Close the right side of a quadcopter's electronics bay against grass and twigs, while letting the boards breathe.

Datum: deck at the frame centre, x right, y forward. The top plate's underside is at height 25; its ears reach x 25.7. Standoffs of 5 mm stand at (20.2, 36.5) and (20.2, −31); a soft ring 13.3 mm high sits round the front one. No extra screws, please.

Leave passage for:
- motor wires on the deck, at y 16 to 33 and −16 to −33
- a USB-C plug, 12.35 × 6.5 mm, at y 0, centred 9.5 to 16 mm high
- a video unit 38 mm square, with room 16 mm high, centred at y −63.7
- two 20 mm battery straps beside the top plate's edge, x 16.8, between y 23.6 and −18.4.

Propellers of 76.2 mm radius turn about (99.2, ±79.7). The cover gets knocked in every crash. 1,500 a year.

Polycarbonate takes knocks without shattering, and injection moulding gives a thin shaped shell at this volume. Walls are 1.5 mm with 1° of draft, and one side slide forms the USB window and the slots.

Two sleeves, 12 mm long with bores that narrow from 5.6 to 5.3 mm, hang from the roof over the standoffs, each tied to the wall by a rib. The top plate traps them, so no screws are needed; the cover comes off only after that plate. The soft ring pushes the front sleeve up and stops rattle.

The wall bulges to x 28.6 beside the boards and narrows toward both ends, clearing the propeller discs by about 1.9 mm in plan. The roof rises to 26.2 mm round the top plate's ears, with a 0.2 mm seam. Its inner edge at x 20.3 leaves 3.5 mm for the straps.

Notches 5.5 mm high pass the motor wires, and the tail is cut away to 16 mm over the video unit. Slanted slots 2.4 mm wide let air through and keep twigs out. The foremost slot is 10 mm long, and the one behind it 14 mm. At 14 mm, the lower end of the foremost would leave only 0.4 mm of wall to the cover's front edge, which a crash can tear; at 10 mm it leaves 1.6 mm.

CAD program (CadQuery, mm):

```python
"""Right cover."""

import math
import cadquery as cq

STANDOFF_D, STANDOFF_L = 5, 25
COVER_BORE = STANDOFF_D + 0.3
OUTER_R, INNER_R = 0.8, 1.5  # corners of routed outlines
FRONT_POST = (20.2, 36.5)
REAR_POST = (20.2, -31)
TOP_OUTLINE = [(7, 90.5), (11.5, 95.5), (19.6, 92.5), (19.9, 77), (19.4, 74.5), (20.3, 65.5), (21.4, 43.6), (24, 41.8), (25.7, 30.6), (16.8, 23.6),
               (16.8, -18.4), (25.7, -24.9), (24.2, -36), (18.6, -39.3), (17.9, -51), (16.8, -80.8), (16.9, -96.7), (7.7, -102), (4.8, -90.6)]
COVER_WALL, COVER_DRAFT, COVER_X, COVER_INNER_X = 1.5, 1, 28.6, 15
COVER_LAND, COVER_SEAM = STANDOFF_L + 1.2, 0.2  # the roof rises round the top plate's ears
COVER_ROWS = [(69, 21.4, 20, 17, 5, 0), (54, 23.7, 21.6, 22.5, 5, -0.9), (52.2, 25.1, 23, COVER_LAND, 6, -0.45), (31, 28.4, 26.9, COVER_LAND, 6, 0.8),
              (22.7, COVER_X, 26.2, 23, 3.5, 0.4), (-17.5, COVER_X, 26.2, 23, 3.5, -0.4), (-25.4, COVER_X, 26.9, COVER_LAND, 6, -0.8),
              (-39.7, COVER_X, 25.2, COVER_LAND, 6, 0), (-44.3, 25.8, 23.5, 21.5, 4, 0), (-73.5, 21.1, 19, 21, 4, 0), (-76.5, 19.6, 18.2, 21, 4, 0),
              (-80, 19, 17.8, 20.5, 3.5, 0)]
COVER_RIM = [(19.3, 72), (19.3, 43), (15.8, 40.5), (15.8, 32.5), (20.3, 28.5), (20.3, -23), (15.8, -27), (15.8, -35), (18.5, -37.5), (18.5, -44.5),
             (20, -45.3), (19.3, -52), (17.7, -60), (17.2, -83)]
COVER_SLEEVE_D, COVER_SLEEVE_L, COVER_RIB, COVER_END_RAKE = 8.2, 12, 1.2, 12
WIRE_NOTCH = [(12, -1), (16, 5.5), (33, 5.5), (37, -1)]  # the motor wires pass here
VIDEO_ROOM_H = 16  # the cover's tail passes over a video unit 38 square and this high, and over its rear screws
VIDEO_NOTCH = [(-69.5, -1), (-73.5, VIDEO_ROOM_H), (-85, VIDEO_ROOM_H), (-85, -1)]
USB_WINDOW = [(-8, 6), (8, 6), (11, 13), (8, 19.5), (-8, 19.5), (-11, 13)]  # a standard USB-C plug, 12.35 x 6.5, reaches ports 9.5 to 16 over the deck
VENT_W, VENT_ANGLE, VENT_PITCH = 2.4, 60, 6.5
FRONT_VENTS = [(62, 12.7, 10), (57.5, 13, 14)]  # y, height, length; the foremost is short, to leave 1.6 of wall to the cover's front edge
REAR_VENT, REAR_VENT_L, REAR_VENTS = (-50, 9), 12, 3
COVER_EYE, COVER_EYE_L = (-39.5, 19), 9


def both_sides(half):
    """A closed outline from its right half."""
    return [*half, *((-x, y) for x, y in reversed(half) if x)]


def outline(work, points, convex=0, concave=0):
    """Draw a closed outline on a workplane, with its corners rounded."""
    if sum(a[0] * b[1] - b[0] * a[1] for a, b in zip(points, [*points[1:], points[0]])) < 0:
        points = points[::-1]
    points = [cq.Vector(*p) for p in points]
    for k, corner in enumerate(points):
        back = (points[k - 1] - corner).normalized()
        on = (points[(k + 1) % len(points)] - corner).normalized()
        radius = convex if on.cross(back).z > 0 else concave
        half = back.getAngle(on) / 2
        start = corner + back * (radius / math.tan(half))
        work = work.lineTo(start.x, start.y) if k else work.moveTo(start.x, start.y)
        if radius:
            middle = corner + (back + on).normalized() * (radius / math.sin(half) - radius)
            end = corner + on * (radius / math.tan(half))
            work = work.threePointArc((middle.x, middle.y), (end.x, end.y))
    return work.close()


def cover_body(wall=0):
    """The cover's outer body; with a wall, the room inside it."""
    lean = math.tan(math.radians(COVER_DRAFT))
    tops = [min(row[3], STANDOFF_L) if wall else row[3] for row in COVER_ROWS]  # inside, the roof stays under the top plate
    slopes = [math.atan2(tops[k] - tops[k + 1], a[0] - b[0]) for k, (a, b) in enumerate(zip(COVER_ROWS, COVER_ROWS[1:]))]
    sections = []
    for k, (y, x, edge, top, bevel, slant) in enumerate(COVER_ROWS):
        before, after = slopes[max(k - 1, 0)], slopes[min(k, len(slopes) - 1)]
        mitre, middle = wall / math.cos((before - after) / 2), (before + after) / 2
        y += wall * (1 if k == 0 else -1) if k in (0, len(slopes)) else mitre * math.sin(middle)
        shoulder = top - bevel - wall / 3
        top = tops[k] - mitre * math.cos(middle)
        points = [(COVER_INNER_X - 2 * wall, -wall), (x - wall + lean * wall, -wall), (x - wall - lean * shoulder, shoulder),
                  (edge - 0.7 * wall, top), (COVER_INNER_X - wall / 2, top)]
        sections.append(cq.Wire.makePolygon([cq.Vector(u, y + slant * min(u - points[2][0], 0), z) for u, z in points], close=True))
    return cq.Workplane(obj=cq.Solid.makeLoft(sections, True))


def cover_plan():
    """All that lies outside the cover's inner rim, between its raked ends and clear of the top plate."""
    front, back, rake = COVER_ROWS[0][0], COVER_ROWS[-1][0], math.tan(math.radians(COVER_END_RAKE))
    low, high = -1, COVER_LAND + 1
    side = [(back + 0.1, low), (front - 0.1, low), (front - rake * high, high), (back + rake * (high - VIDEO_ROOM_H), high), (back + 0.1, VIDEO_ROOM_H - 1)]
    rim = [*COVER_RIM, (35, COVER_RIM[-1][1]), (35, COVER_RIM[0][1])]
    top_plate = (
        outline(cq.Workplane("XY", origin=(0, 0, STANDOFF_L)), both_sides(TOP_OUTLINE), OUTER_R, INNER_R)
        .offset2D(COVER_SEAM)
        .extrude(high)
    )
    return (
        cq.Workplane("XY", origin=(0, 0, low)).polyline(rim).close().extrude(high - low)
        .intersect(cq.Workplane("YZ").polyline(side).close().extrude(40))
        .cut(top_plate)
    )


def cover_sleeves():
    """Two sleeves that hang from the roof, each tied to the wall by a rib."""
    z = STANDOFF_L - COVER_WALL / 2
    sleeves = (
        cq.Workplane("XY", origin=(0, 0, z))
        .pushPoints([FRONT_POST, REAR_POST])
        .circle(COVER_SLEEVE_D / 2)
        .extrude(COVER_WALL / 2 - COVER_SLEEVE_L, taper=COVER_DRAFT)
    )
    for x, y in (FRONT_POST, REAR_POST):
        rib = (
            cq.Workplane("XY", origin=(x, y, z))
            .rect(COVER_X - x, COVER_RIB, centered=(False, True))
            .extrude(-COVER_SLEEVE_L / 2, taper=COVER_DRAFT)
        )
        sleeves = sleeves.union(rib.intersect(cover_body(COVER_WALL / 3)))
    return sleeves


def cover_bores():
    bore = cq.Solid.makeCone(COVER_BORE / 2 + 0.15, COVER_BORE / 2, COVER_SLEEVE_L)
    return (
        cq.Workplane("XY", origin=(0, 0, STANDOFF_L - COVER_SLEEVE_L))
        .pushPoints([FRONT_POST, REAR_POST])
        .eachpoint(lambda loc: bore.moved(loc), True, combine=True)
    )


def cover_notches():
    notches = cq.Workplane("YZ", origin=(COVER_INNER_X + 1, 0, 0))
    for notch in (WIRE_NOTCH, [(-y, z) for y, z in WIRE_NOTCH], VIDEO_NOTCH):
        notches = outline(notches, notch, 1)
    return notches.extrude(COVER_X)


def cover_windows(reach=COVER_X):
    """The USB window, the vents and the eye for an antenna tie."""
    windows = outline(cq.Workplane("YZ", origin=(COVER_INNER_X + 1, 0, 0)), USB_WINDOW, 1)
    for y, z, length in FRONT_VENTS:
        windows = windows.pushPoints([(y, z)]).slot2D(length, VENT_W, 180 - VENT_ANGLE)
    return (
        windows
        .pushPoints([(REAR_VENT[0] - k * VENT_PITCH, REAR_VENT[1]) for k in range(REAR_VENTS)])
        .slot2D(REAR_VENT_L, VENT_W, VENT_ANGLE)
        .pushPoints([COVER_EYE])
        .slot2D(COVER_EYE_L, VENT_W, VENT_ANGLE)
        .extrude(reach)
    )


result = (
    cover_body()
    .cut(cover_body(COVER_WALL))
    .intersect(cover_plan())
    .union(cover_sleeves())
    .cut(cover_bores())
    .cut(cover_notches())
    .cut(cover_windows())
)
```
